Five posts stand in a ring inside an ion source and hold its upper brackets at a fixed distance from the lower ones. The ceramic combs beside them then carry only the coil.
- Length between the faces the post meets: 127 mm.
- Each end is held by an M4 screw on the post's axis, through a 4.5 mm hole. The screws reach 5 mm into the lower end and 8 mm into the upper end.
- The post stands 115 mm from the source's axis. A comb ends at 108 mm and the shell's bore is at 121 mm; touch neither.
- Load: 5 kg over five posts, or 10 N each, along the post.
- It works in high vacuum and is baked at 150 °C. Air shut in under a screw would leak out for hours.
- Assemblers should not have to look for a top end.
- We build 120 sources a year, so 600 posts.

A post 127 mm long with a screw in each end is a plain turned part, here from 304L bar, which needs no coating in vacuum.

The diameter is 8 mm. That leaves 2 mm of steel round an M4 thread, 3 mm to the comb and 2 mm to the shell. Load doesn't decide it: 10 N on the 35 mm² left at the weakest section is 0.3 MPa.

Both ends are alike, so either may go up. Each is threaded 10 mm deep, which takes the longer screw's 8 mm with 2 mm to spare; the shorter screw still has 5 / 0.7 = 7 turns.

The core holes go on to 13.5 mm, and a 1.3 mm hole crosses each at 12.5 mm from the end. It lies beyond the screw's tip, so the pocket under the screw always has a way out.

CAD program (build123d, mm):

```python
"""Frame post."""

from build123d import *

UP = (Align.CENTER, Align.CENTER, Align.MIN)
CORE = {2.5: 2.05, 3: 2.5, 4: 3.3, 5: 4.2, 6: 5}
BRACKET_ZS = (63, 202)
BLEED_D = 1.3
BRACKET_T = 10
FRAME_D = 8
FRAME_SCREW = 4
FRAME_TAP = 10
FRAME_DRILL = 13.5
STAY_T = 2
FRAME_Z, STAY_Z = BRACKET_ZS[0] + BRACKET_T / 2, BRACKET_ZS[1] - BRACKET_T / 2 - STAY_T
FRAME_L = STAY_Z - FRAME_Z


def polar(r, angle, z=0):
    return Rot(0, 0, angle) * Pos(r, 0, z)


def radial(r, angle, z):
    """A place whose +z points away from the axis."""
    return polar(r, angle, z) * Rot(0, 90, 0)


def tapped(size, thread, depth):
    Hole(size / 2, thread)
    Hole(CORE[size] / 2, depth)


with BuildPart() as p:
    Cylinder(FRAME_D / 2, FRAME_L, align=UP)
    with Locations((0, 0, 0), (0, 0, FRAME_L)):
        tapped(FRAME_SCREW, FRAME_TAP, FRAME_DRILL)
    with Locations([radial(0, 0, z) for z in (FRAME_DRILL - 1, FRAME_L - FRAME_DRILL + 1)]):
        Hole(BLEED_D / 2, FRAME_D)

result = p.part
```
